A toy robot's hand falls on a small steel bell that hangs in front of the deck it stands on. This part holds the bell. Datum: a hole in the deck's front row, at deck level; x to the rear, y to the right, z up.
- Deck: holes 5.2 mm across and 5 mm deep at a pitch of 12 mm. Its top ends at x = -12.5, then slopes down and forward to x = -16.6 at z = -6.5.
- Bell: 31 mm across, axis along x, with a 2.5 mm hole at its centre. Its inner seat is at x = -42.5, y = -3, z = -1.7, and its rim reaches back to x = -35. Only the seat may be touched, so that it rings.
- The hand, on an arm of about 11 g, strikes 160 times a minute.
- Pushed down at the bell with roughly 10 N, the part should unplug rather than break.
- A child plugs it in without tools. 50,000 a year.

The bell hangs 30 mm ahead of the deck's edge, so this is a short cantilever. I mould it in ABS as a hollow beam, 8 mm wide with walls of 1.4 mm, highest over the deck's edge, where it bends most.

Two pegs, 12 mm apart across the deck, keep it from turning. They are 0.08 mm larger than the holes and slit down one side, so they spring in by hand and let go under a hard push.

Ahead of the deck the beam drops to z = -3.5, to reach the bell's axis. From there a boss, 4.6 mm across, runs 11 mm forward to the bell's seat, well clear of the rim. One 2.2 mm screw through the bell's hole forms its thread in the boss. With 10 N on the bell's front edge, the boss bends by 10 x 13.5 / 9.3 = 15 MPa, well within ABS. A side core forms the screw hole.

The model, in build123d:

```python
"""Bell bracket."""

import functools
from math import radians, tan
from build123d import *

CUT = Mode.SUBTRACT
WALL = 1.5
DRAFT = 1.0
RIB_DRAFT = 0.6
SIDE = 130
CASE_H = 42
SET_BACK, WEB = 44, 1.5
BASE_H = 27.5
BASE_X, BASE_Z = SET_BACK + SIDE / 2, CASE_H + WEB
DECK = BASE_Z + BASE_H
PITCH = 12
HOLE = 5.2
PEG, PEG_CORE = HOLE + 0.08, 2.6
PEG_L, PEG_SLOT, PEG_ROOT, PEG_NOSE = 4.8, 2.8, 0.6, 1.2  # a peg is slit down one side and springs in its hole; it holds about 12 N
PILOT = 1.7
PILOT_DEEP = 7.5
BOSS = 4.6
BELL_AT = (16, 33, 69.3)
BELL_T = 0.7
DIMPLE = (8, 4.5, 1.8)
BRACKET_AT, BRACKET_PEGS = (BASE_X - 4 * PITCH, 3 * PITCH, DECK), [(0, 0), (0, PITCH)]
BRACKET_SIDE = [(-33, -3.5), (-2, -3.5), (-2, 4.6), (-8, 9), (-15, 9), (-33, 3.4)]
BRACKET_X, BRACKET_Y, BRACKET_FOOT, BRACKET_STEP = (-31.5, -4), (-7, 1), (6, 17.5, 4.6), -16.5


def lean(height, draft=DRAFT):
    return abs(height) * tan(radians(draft))


def inset(points, by):
    """A polygon with all its sides moved inward."""
    corners = [Vector(*p) for p in points]
    way = 1 if sum(a.cross(b).Z for a, b in zip(corners, corners[1:] + corners[:1])) > 0 else -1
    moved = []
    for before, here, after in zip(corners[-1:] + corners[:-1], corners, corners[1:] + corners[:1]):
        m, n = (Vector(0, 0, way).cross(side.normalized()) for side in (here - before, after - here))
        moved.append(tuple(here + (m + n) * (by / (1 + m.dot(n))))[:2])
    return moved


def rectangle(x, y):
    return [(x[0], y[0]), (x[1], y[0]), (x[1], y[1]), (x[0], y[1])]


def about(half):
    return -half, half


def polygon(points, radius=0, plane=Plane.XY):
    """A sketch of a polygon, with one corner radius or one for each corner."""
    with BuildSketch(plane) as sketch:
        Polygon(*points, align=None)
        for point, r in zip(points, radius if isinstance(radius, list) else [radius] * len(points)):
            if r:
                fillet(sketch.vertices().sort_by_distance((*point, 0))[0], r)
    return sketch.sketch


def pad(points, z, radius=0, draft=DRAFT, plane=Plane.XY, mode=Mode.ADD):
    """Extrudes a polygon from z[0] to z[1], narrowing by the draft on the way."""
    loft([polygon(points, radius, plane.offset(z[0])), polygon(inset(points, lean(z[1] - z[0], draft)), radius, plane.offset(z[1]))], ruled=True, mode=mode)


def turned(steps, plane=Plane.XY, mode=Mode.ADD):
    """A round boss or hole through (height, diameter) steps, at each of the current locations."""
    with BuildPart() as round_part:
        revolve(polygon([(0, steps[0][0]), *((d / 2, z) for z, d in steps), (0, steps[-1][0])], plane=Plane.XZ), Axis.Z)
    add(plane.location * round_part.part, mode=mode)


def post(d, z, draft=RIB_DRAFT, plane=Plane.XY, mode=Mode.ADD):
    """A round boss or hole of diameter d at z[0], narrowing by the draft on the way to z[1]."""
    turned([(z[0], d), (z[1], d - 2 * lean(z[1] - z[0], draft))], plane, mode)


def pilot_hole(z, plane=Plane.XY):
    """A cored hole that a screw forms its thread in, from its mouth at z[0]."""
    post(PILOT + 0.1, z, plane=plane, mode=CUT)


@functools.cache
def peg_slot():
    """The slit of a peg, open toward +x. It draws along the peg or along x."""
    half = PEG_SLOT / 2
    with BuildPart(mode=Mode.PRIVATE) as slot:
        pad([(-half, -half), (PEG, -half - lean(PEG, 2)), (PEG, half + lean(PEG, 2)), (-half, half)], (-PEG_L - 0.5, PEG_ROOT), [half - 0.15, 0, 0, half - 0.15], RIB_DRAFT)
    return slot.part


def pegs(places, plane=Plane.XY, turn=0):
    """Slit pegs that plug into the base's holes."""
    for place in places:
        with BuildPart(mode=Mode.PRIVATE) as peg:
            turned([(-PEG_L, PEG - 0.6), (PEG_NOSE - PEG_L, PEG), (-1, PEG), (PEG_ROOT, PEG + 0.04)])
            add(peg_slot(), mode=CUT)
        add(plane.location * Pos(*place) * Rot(0, 0, turn) * peg.part)


BELL_BOSS = Plane((BELL_AT[0] + DIMPLE[2] + BELL_T - BRACKET_AT[0], BELL_AT[1] - BRACKET_AT[1], BELL_AT[2] - DECK), (0, 1, 0), (1, 0, 0))


def bracket_body(inward):
    half, reach, high = BRACKET_FOOT
    foot = BRACKET_SIDE[0][1]
    with BuildPart() as body:
        pad(inset(rectangle(BRACKET_X, BRACKET_Y), inward), (foot, 12), 1.6 - 0.7 * inward)
        extrude(polygon([(x, z - inward if z > foot else z) for x, z in BRACKET_SIDE], 0, Plane.XZ), 10, both=True, mode=Mode.INTERSECT)
        pad(inset(rectangle(about(half), (BRACKET_Y[0] + 1, reach)), inward), (0, high - inward), 3 - inward)
    return body.part


def bracket_step():
    with BuildPart() as step:
        pad(rectangle((BRACKET_STEP, 10), (-10, 20)), (BRACKET_SIDE[0][1], 0))
    return step.part


with BuildPart() as bracket:
    add(bracket_body(0))
    post(BOSS, (0, BRACKET_X[0] + 1 - BELL_BOSS.origin.X), 0, BELL_BOSS)
    add(bracket_body(WALL - 0.1), mode=CUT)
    add(bracket_step(), mode=CUT)
    pilot_hole((0, PILOT_DEEP + 1.5), BELL_BOSS)
    with Locations(*BRACKET_PEGS):
        turned([(0, PEG + 0.8), (BRACKET_FOOT[2] - 1, PEG + 0.8 + 2 * lean(BRACKET_FOOT[2]))])
        post(PEG_CORE, (0, BRACKET_FOOT[2] - WALL), DRAFT, mode=CUT)
    pegs(BRACKET_PEGS)

result = bracket.part
```
